A mapping drone needs a removable upper shell for its pod, 200 a year, which one person takes off without tools and on which the 3.5 kg aircraft lands upside down at about 6 m/s, with foam arches glued inside to spread the blow. With x forward from a point 20 mm behind the wing root's trailing edge and z from the chord plane, it meets the belly's rim at z 0, covers a battery 65 mm wide with its strap, whose top stands at z 51 (x 124 to 325), arches over the motor's cup at the tail (30 mm across, axis at y 0, z 6, x -28 to 0), and overlaps the wing panels from y 100 to 120 on both sides. Channels on the two slanted tail edges offer lips 5 mm deep with their undersides at z 3.9, slots in the panels at x 192, y ±110 take locking pins, three rubber loops come up round the nose at 0° and ±70° as seen from x 400, y 0, and warm air from the motor controller must leave at the tail.

The shell must be light, tough and smooth outside, and at 200 a year it can't carry an injection mould. I form it from polycarbonate, 0.9 mm thick, over one tool, then rout the outline and drill on a jig.

The hump rises to about 71 mm, which clears the strapped battery, and fades into thin flanges over the wing. Their gap to the panels is about 0.65 mm near the trailing edge; over the wing's thickest part it is about 0.9 mm at the flanges' outer edge and 3 mm at y 100, and it widens further towards the leading edge. Two tongues, 16 mm wide, reach about 4.5 mm under the tail channels' lips, so the rear hooks in first and needs no fastener. The inner corners beside them have a radius of 1.8 mm, which a 3 mm router cutter can follow.

Five holes of 3.2 mm take the screws of three loop buttons and two wing-lock pins. Two slots of 16 x 4 mm near the tail let out the warm air. The rim stands 0.2 mm above the belly's, which leaves the two a little play.

The part in FreeCAD (millimetres):

```python
"""Top cover."""

import math
import FreeCAD as App
import Part
from FreeCAD import Vector

SIDES = (1, -1)  # left, right
WING = [(88, 366, 19, 13, 0, 0), (114, 366, 19, 13, 0, 0), (140, 349, 18.5, 12.7, 0, 0), (170, 321, 18, 12.3, 0, 0), (200, 298, 17.5, 12, 0, 0),
        (250, 268, 16.5, 11.5, 0, 0), (300, 244, 15.5, 11, 0, 0), (400, 200, 13.5, 10, 0, 0), (500, 155, 11.5, 9, 0, 0), (560, 120, 10.2, 8, 0, 0),
        (600, 84, 9.3, 7.5, 0, 0), (640, 28, 8, 6, 1, 0), (665, -28, 6.5, 4.5, 3, 0), (682, -85, 4, 3, 6, 6), (690, -128, 1.5, 1.5, 8, 19)]
ROOT_TE = 20
TE_HALF = 1.7  # half the thickness of the wing's blunt trailing edge
POD = [(0, 517, -22, 1, 1, 1), (10, 516, -22, 1, 0.98, 0.89), (18, 514, -21, 1, 0.95, 0.55), (26, 512, -18, 0.99, 0.91, 0.04), (38, 507, -12, 0.98, 0.81, 0),
       (52, 498, -6, 0.95, 0.62, 0), (65, 485, 0, 0.87, 0.40, 0), (73, 473, 3, 0.70, 0.26, 0), (79, 460, 6, 0.42, 0.17, 0), (85, 445, 8, 0.16, 0.10, 0),
       (93, 425, 11, 0.03, 0.04, 0), (105, 398, 15, 0, 0, 0), (118, 373, 20, 0, 0, 0), (130, 356, 25, 0, 0, 0)]
HUMP = [(0, 0), (0.025, 18), (0.08, 32), (0.2, 38.5), (0.4, 40.5), (0.65, 42), (0.85, 40), (0.92, 33), (0.968, 10), (0.995, 0), (1.1, 0)]
KEEL = [(0, 0), (0.025, 6), (0.08, 13), (0.2, 21), (0.4, 26), (0.65, 33), (0.85, 29), (0.92, 20), (0.968, 6), (0.995, 0), (1.1, 0)]
FAIRING = [(0, 0), (0.86, 0), (0.92, 0.05), (0.968, 0.65), (0.995, 1), (1.1, 1)]
FAIRING_UP, FAIRING_DOWN = 22, 16
POD_STATIONS = [-0.09, -0.045, 0, 0.04, 0.08, 0.12, 0.17, 0.22, 0.28, 0.34, 0.41, 0.48, 0.56, 0.64, 0.71, 0.78, 0.84, 0.88, 0.91, 0.93, 0.945, 0.958, 0.969, 0.979, 0.988, 0.997, 1.008, 1.02]
POD_Y, TAIL_X, TAIL_Y, NOSE_CENTRE = 120, -26, 18, 400
TAIL_SWEEP = math.degrees(math.atan2(ROOT_TE - TAIL_X, POD_Y - TAIL_Y))
SKIN = 0.9
RIM_Z = 0.2  # the cover's rim above the belly's
WING_GAP = 0.65  # between the flanges and the panels at the wing's trailing edge; wider ahead of it and inboard
STRIP_FROM = 15
TONGUE_FROM, TONGUE_W, COVER_SETBACK = 26, 16, 5.6  # the cover's tongues under the strips' lips
VENT_AT, VENT_L, VENT_W = (11, 29), 16, 4
ROUTER_R = 1.5
LOCK_AT = (192, 110)
FASTENERS = [(0, 7), (70, 10), (-70, 10)]
BUTTON_Z = 28


def curve(rows, column=1):
    """A smooth function through a column of the rows, which never overshoots them."""
    xs, ys = [r[0] for r in rows], [r[column] for r in rows]
    steps = [b - a for a, b in zip(xs, xs[1:])]
    rates = [(b - a) / h for a, b, h in zip(ys, ys[1:], steps)]
    slopes = [*rates, rates[-1]]
    for _ in range(12):
        for k, (p, q, g, h) in enumerate(zip(rates, rates[1:], steps, steps[1:]), 1):
            fair = (3 * (h * p + g * q) - h * slopes[k - 1] - g * slopes[k + 1]) / (2 * (g + h))
            slopes[k] = math.copysign(min(abs(fair), 3 * abs(p), 3 * abs(q)), p) if p * q > 0 else 0

    def at(x):
        k = min(max(sum(a <= x for a in xs) - 1, 0), len(steps) - 1)
        t, h = (x - xs[k]) / steps[k], steps[k]
        return (1 + 2 * t) * (1 - t) ** 2 * ys[k] + t * (1 - t) ** 2 * h * slopes[k] + t * t * (3 - 2 * t) * ys[k + 1] + t * t * (t - 1) * h * slopes[k + 1]
    return at


def crossing(inside, low, high):
    """Where inside() ends between low and high."""
    for _ in range(26):
        middle = (low + high) / 2
        low, high = (middle, high) if inside(middle) else (low, middle)
    return low


def spaced(a, b, count):
    return [a + (b - a) * k / (count - 1) for k in range(count)]


def foil(u, face):
    """The reflexed wing section, 1 at its thickest; u squared is the share of the chord, face 1 the upper side."""
    power = 1.5 if face > 0 else 1.2
    thickest = 1 / (1 + 2 * power)
    return u * max(1 - u * u, 0) ** power / (math.sqrt(thickest) * (1 - thickest) ** power)


ACROSS = [curve([(k, math.copysign(POD[abs(k)][0], k), *POD[abs(k)][1:]) for k in range(1 - len(POD), len(POD))], c) for c in range(1, 7)]
ALONG = [curve([(math.sqrt(share), height) for share, height in rows]) for rows in (HUMP, KEEL, FAIRING)]


def pod_point(u, row, face):
    """The outside of the cover (face 1) or belly (-1): the wing's section carried inboard, with hump, keel and fairing on it."""
    y, nose, tail, hump, keel, fairing = (c(row) for c in ACROSS)
    a = abs(u)
    z = WING[0][2 if face > 0 else 3] * (nose - tail) / (WING[0][1] - ROOT_TE) * foil(a, face) + TE_HALF * a + (SKIN + WING_GAP) * math.tanh(12 * a)
    z += hump * ALONG[0](a) if face > 0 else keel * ALONG[1](a)
    z += fairing * ALONG[2](a) * (FAIRING_UP if face > 0 else FAIRING_DOWN)
    return Vector(nose + (tail - nose) * u * (a + 0.02) / 1.02, y, face * math.copysign(z, u))


def pod_normal(u, row, face):
    along = pod_point(u + 0.002, row, face) - pod_point(u - 0.002, row, face)
    return (pod_point(u, row + 0.1, face) - pod_point(u, row - 0.1, face)).cross(along).normalize() * face


def on_skin(x, y, face):
    """The skin's point over or under x, y, and its outward normal."""
    row = crossing(lambda r: ACROSS[0](r) < y, 1 - len(POD), len(POD) - 1)
    u = crossing(lambda t: pod_point(t, row, face).x > x, 0, POD_STATIONS[-1])
    return pod_point(u, row, face), pod_normal(u, row, face)


def on_nose(bearing, z):
    """The skin's point at that bearing from the nose's centre and that height, and its outward normal."""
    face, way = math.copysign(1, z), App.Rotation(Vector(0, 0, 1), bearing).multVec(Vector(1, 0, 0))
    skin = lambda r: on_skin(NOSE_CENTRE + r * way.x, r * way.y, face)
    return skin(crossing(lambda r: abs(skin(r)[0].z) > abs(z), 40, 125))


def pod_body(face, depth=0):
    """The solid under the skin, depth inside it, running past the rim, the sides and the tail."""
    sections, last = [], len(POD) - 1
    for row in spaced(-last, last, 4 * last + 1):
        points = [pod_point(u, row, face) - pod_normal(u, row, face) * depth for u in POD_STATIONS]
        if abs(row) > last - 0.1:
            points = [Vector(p.x, math.copysign(POD[-1][0], row), p.z) for p in points]
        back = [points[-1], *(Vector(p.x, p.y, -30 * face) for p in (points[-1], points[0])), points[0]]
        spline = Part.BSplineCurve()
        spline.interpolate(Points=points, Parameters=POD_STATIONS)
        sections.append(Part.Wire([spline.toShape(), *(Part.LineSegment(a, b).toShape() for a, b in zip(back, back[1:]))]))
    return Part.makeLoft(sections, True, False, False, 8)


def tail_point(along, ahead, side=1):
    """A point by the tail's slanted edge."""
    p = Vector(TAIL_X, TAIL_Y, 0) + App.Rotation(Vector(0, 0, 1), -TAIL_SWEEP).multVec(Vector(ahead, along, 0))
    return p.x, side * p.y


BUTTONS = [on_nose(bearing, BUTTON_Z) for bearing, _ in FASTENERS]
LOCKS = [on_skin(LOCK_AT[0], s * LOCK_AT[1], 1) for s in SIDES]


def shell_plan(tail):
    """A shell's outline seen from above, from the left half of its tail edge."""
    half = [*tail, (POD[0][1] + 20, POD_Y)]
    return [*half, *((x, -y) for x, y in half[::-1])][::-1]


def tail_end(ahead):
    """How far along the tail's edge a line that lies so far ahead of it meets the shell's side."""
    return crossing(lambda along: tail_point(along, ahead)[1] < POD_Y, 0, 200)


COVER_TAIL = [tail_point(0, 0), tail_point(STRIP_FROM - 2, 0), tail_point(STRIP_FROM - 2, COVER_SETBACK), tail_point(TONGUE_FROM, COVER_SETBACK), tail_point(TONGUE_FROM, 0.5),
              tail_point(TONGUE_FROM + TONGUE_W, 0.5), tail_point(TONGUE_FROM + TONGUE_W, COVER_SETBACK), tail_point(tail_end(COVER_SETBACK), COVER_SETBACK)]


def cover_outline(height):
    plan = [Vector(x, y, RIM_Z) for x, y in shell_plan(COVER_TAIL)]
    block = Part.Face(Part.makePolygon([*plan, plan[0]])).extrude(Vector(0, 0, height))
    inside = [Vector(x, s * y, RIM_Z + height / 2) for k in (2, 3, 6) for x, y in [COVER_TAIL[k]] for s in SIDES]
    corners = [e for e in block.Edges if any((e.CenterOfMass - p).Length < 0.01 for p in inside)]
    return block.makeFillet(ROUTER_R + 0.3, corners)


def cover_vents(height):
    vents = []
    r, c = VENT_W / 2, (VENT_L - VENT_W) / 2
    for s in SIDES:
        slot = Part.Face(Part.Wire([
            Part.LineSegment(Vector(-c, -r, 0), Vector(c, -r, 0)).toShape(),
            Part.Arc(Vector(c, -r, 0), Vector(c + r, 0, 0), Vector(c, r, 0)).toShape(),
            Part.LineSegment(Vector(c, r, 0), Vector(-c, r, 0)).toShape(),
            Part.Arc(Vector(-c, r, 0), Vector(-c - r, 0, 0), Vector(-c, -r, 0)).toShape(),
        ]))
        slot.Placement = App.Placement(Vector(VENT_AT[0], s * VENT_AT[1], 0), App.Rotation(Vector(0, 0, 1), 90 - s * TAIL_SWEEP))
        vents.append(slot.extrude(Vector(0, 0, height)))
    return vents


outside, inside, outline, vents = pod_body(1), pod_body(1, SKIN), cover_outline(100), cover_vents(100)
holes = [Part.makeCylinder(3.2 / 2, 6, point - normal * 3, normal) for point, normal in BUTTONS + LOCKS]
cover = outline.common(outside).cut(inside)
for tool in vents + holes:
    cover = cover.cut(tool)

result = cover
Part.show(result)
```
